Four sloping legs support a survey drone; design the leg's main member. It leans 16° from vertical. Distances run up the leg from its lower end.

- Skid fitting: 18 mm bore, gripping from 0 to 27 mm. The skid's axis is 9 mm below zero.
- Cross bolt: a 4.4 mm steel sleeve passes right through at 166.8 mm, parallel to the skid.
- Body socket: 18.1 mm bore, clamping from 269 mm to its end at 291 mm.

In a hard landing the skid pushes this leg straight up with 212 N. Assume that the cross bolt gives no sideways help. Mass matters, and the leg lives outdoors. Carbon fibre is not available to us. Annual quantity is 800.

The landing force bends the leg because it leans. At the socket mouth, 278 mm from the skid axis, the moment is 212 × sin 16° × 278 = 16.2 N·m.

An 18 mm tube with a 0.8 mm wall has a section modulus of 178 mm³, so the stress is 91 MPa. With 7075-T6 yielding at about 500 MPa, a much harder landing still leaves the leg straight. The tube weighs about 35 g.

It is stock tube, sawn to 291 mm so that it fills both fittings, and anodised. One 4.5 mm hole goes through both walls at 166.8 mm for the sleeve. Its axis lies along the neutral axis of the landing bend, so it removes metal where the stress is lowest.

The part in OpenSCAD (millimetres):

```openscad
// Leg tube.

$fn = 96;

GEAR_WALL = 0.8;
CAP_D = 26;
SKID_Z = CAP_D / 2;
LEG_D = 18;
LEAN = 16;
LEG_START = 9;
LEG_END = 300;
CROSS_Z = 182;
CRUSH_D = 4.5;
CROSS_AT = (CROSS_Z - SKID_Z) / cos(LEAN);
eps = 0.01;

module tube(d, bore, length) {
    difference() {
        cylinder(d = d, h = length);
        translate([0, 0, -eps])
            cylinder(d = bore, h = length + 2 * eps);
    }
}

difference() {
    tube(LEG_D, LEG_D - 2 * GEAR_WALL, LEG_END - LEG_START);
    translate([0, 0, CROSS_AT - LEG_START])
        rotate([90, 0, 0])
            cylinder(d = CRUSH_D, h = 2 * LEG_D, center = true);
}
```
